- Rear half of a gate carriage in vacuum. Pushed forward, it raises two links that press the gate onto its seat.
- Datum: middle of the rear axle; x forward, y across, z up.
- Track at z = -9.85 mm. Wheels start at y = ±29.4 mm on axle pins with 4.02 mm shanks.
- Gate links: 4 mm thick, 3.5 mm end radius, at y = ±12.7 mm, on a 3.97 mm pin at x = -2.3, z = -5.75 mm. E-rings at y = ±19 mm.
- The links' upper hinge moves from (3.3, 0) to (0.5, 1.75) in x, z. Eyes around it reach 3.5 mm down and back, with a 2 mm chamfer on the lower rear edge, within y = ±19 mm.
- Spring: keep y = ±4 mm free at the pin.
- Lowered gate rests at z = 4.85 mm.
- Drive fork: bears at x = -21.6 mm, M3 screws at y = -15 and 2 mm. Its push and both screws lie at z = 0.15 mm.
- Load: 700 N down from the gate, 260 N from the drive.
- No trapped air. 400 yearly.

Under 700 N the block must not tip. The drive's push and the links' thrust cross within 0.1 mm of the axle's vertical line, so the wheels take the load straight into the track.

I mill it from 304, because slots, arms and lugs lie in several planes. Each gate link runs in a 4.4 mm slot between two lugs, so its pin is held on both sides. Another slot outside them gives room for the E-rings. The pin goes in through one arm only; the other stays undrilled.

The lugs are cut low to pass under the hinge's eyes. Their tips have a 2 mm chamfer, since a square tip would hit the eyes when the gate is down. Behind them the top stands at 4.85 mm and supports the lowered gate. The belly clears the track by 0.6 mm.

The arms are 6 mm wide and take the pressed axle pins. Both M3 holes are blind, so a 1.5 mm cross hole vents each one.

The part in OpenSCAD (millimetres):

```openscad
// Aft block. Its wheels stand on the gate links' line of thrust, so the seal load goes straight into the track.
// The origin lies 31.6 mm behind the middle of the rear axle and 0.15 mm above it.

$fn = 96;
eps = 0.01;

CASE_W = 80;
CASE_H = 25;
WALL = 2.5;
SCREW_D = 3;
SCREW_CORE = 2.5;
INNER_W = CASE_W - 2 * WALL;
INNER_H = CASE_H - 2 * WALL;
PORT_X = 140;
MID_Z = 43;
EYE_D = 4;
LINK_W = 10;
LINK_T = 4;
UPPER_T = 2.5;
SHEET_PLAY = 0.2;
UPPER_L = 55;
LOWER_L = 46;
OVER_CENTRE = 4;
ANCHOR = [10, -31, MID_Z];
TAIL_Y = -6.5;  // the drive's pin; its push, when locked, passes 2.7 mm beside the middle of the rear axle
SLOT = LINK_T + 2 * SHEET_PLAY;
FORK = SLOT + 2 * UPPER_T;
THROAT = LINK_W / 2 + 1;

function heading(angle) = [cos(angle), sin(angle), 0];

SPAN = heading(0) * UPPER_L + heading(OVER_CENTRE) * LOWER_L;
UPPER_A = asin((TAIL_Y - ANCHOR.y) / norm(SPAN)) - atan2(SPAN.y, SPAN.x);
ELBOW = ANCHOR + heading(UPPER_A) * UPPER_L;
TAIL = ELBOW + heading(UPPER_A + OVER_CENTRE) * LOWER_L;
GATE_T = 3.5;
GATE_GAP = 0.05;
WHEEL_D = 19.7;
WHEEL_W = 8;
SIDE_GAP = 0.1;
END_PLAY = 0.1;
GATE_LINK_L = 8;
EYE_R = 3.5;
EYE_CHAMFER = 2;
PIVOT_DROP = 5.9;
ARM_W = 6;
EYE_W = 4;
SPRING_GAP = 8;
AXLE_LAG = 0.5;
TAIL_T = 3;
SHIM_T = 1;
TAIL_SCREWS = [[-8.5, 0], [8.5, 0]];
TAIL_TAP = 9;
ARM_OUT = INNER_W / 2 - SIDE_GAP - WHEEL_W - END_PLAY;
ARM_IN = ARM_OUT - ARM_W;
EYE_OUT = ARM_IN - SLOT;
GATE_LINK_Y = EYE_OUT - EYE_W - SLOT / 2;
AXLE_Z = (WHEEL_D - INNER_H) / 2;
BOSS_H = FORK / 2 - AXLE_Z;
HINGE = [PORT_X, 0, MID_Z + INNER_H / 2 - GATE_GAP - GATE_T - BOSS_H];
GATE_LINK_A = asin((HINGE.z - MID_Z + PIVOT_DROP) / GATE_LINK_L);
PIVOT = [PORT_X - GATE_LINK_L * cos(GATE_LINK_A), 0, MID_Z - PIVOT_DROP];
REAR_AXLE = [PORT_X - AXLE_LAG, 0, MID_Z + AXLE_Z];
VENT_D = 1.5;
AFT_PIVOT = PIVOT - TAIL;
AFT_AXLE = REAR_AXLE - TAIL;
AFT_BELLY = -PIVOT_DROP - EYE_R;
AFT_HOLES = [for (s = TAIL_SCREWS) [TAIL_Y + s.x, s.y]];
AFT_BACK = THROAT + TAIL_T + SHIM_T;
LUG_TIP = AFT_PIVOT.x + EYE_R;
LUG_L = 7.5;
STEP_X = HINGE.x - TAIL.x - EYE_R - 1;
STEP_Z = EYE_R - PIVOT_DROP;
AFT_VENTS = [for (h = AFT_HOLES) [AFT_BACK + TAIL_TAP + 1, h.x]];

module aft_outline() {
    nose = AFT_AXLE.x + LINK_W / 2;
    for (m = [0, 1])
        mirror([0, m])
            polygon([[LUG_TIP, 0], [LUG_TIP, ARM_IN], [nose, ARM_IN], [nose, ARM_OUT],
                     [AFT_BACK, ARM_OUT], [AFT_BACK, 0]]);
}

module slot(length, width) {
    hull()
        for (s = [-1, 1])
            translate([s * length / 2, 0])
                circle(d = width);
}

module aft() {
    difference() {
        translate([0, 0, AFT_BELLY])
            linear_extrude(FORK / 2 - AFT_BELLY)
                difference() {
                    aft_outline();
                    for (y = [GATE_LINK_Y, ARM_IN - SLOT / 2], s = [-1, 1])
                        translate([LUG_TIP, s * y])
                            slot(2 * LUG_L, SLOT);
                    translate([LUG_TIP, 0])
                        slot(2 * EYE_R, SPRING_GAP);
                }

        // the lugs pass under the gate's bosses
        rotate([90, 0, 0])
            linear_extrude(2 * ARM_IN - SLOT, center = true)
                polygon([[STEP_X, FORK / 2 + eps], [STEP_X, STEP_Z], [LUG_TIP - EYE_CHAMFER, STEP_Z],
                         [LUG_TIP + eps, STEP_Z - EYE_CHAMFER - eps], [LUG_TIP + eps, FORK / 2 + eps]]);

        for (h = AFT_HOLES)
            translate([AFT_BACK - eps, h.x, h.y])
                rotate([0, 90, 0]) {
                    cylinder(d = SCREW_D, h = TAIL_TAP + eps);
                    cylinder(d = SCREW_CORE, h = TAIL_TAP + 1.5 + eps);
                }

        for (v = AFT_VENTS)
            translate([v.x, v.y, 0])
                cylinder(d = VENT_D, h = FORK / 2 + eps);

        translate([AFT_AXLE.x, 0, AFT_AXLE.z])
            rotate([90, 0, 0])
                cylinder(d = EYE_D, h = 2 * (ARM_OUT + eps), center = true);

        // in through one arm
        translate([AFT_PIVOT.x, ARM_OUT + eps, AFT_PIVOT.z])
            rotate([90, 0, 0])
                cylinder(d = EYE_D, h = ARM_OUT + EYE_OUT + 1 + eps);
    }
}

aft();
```
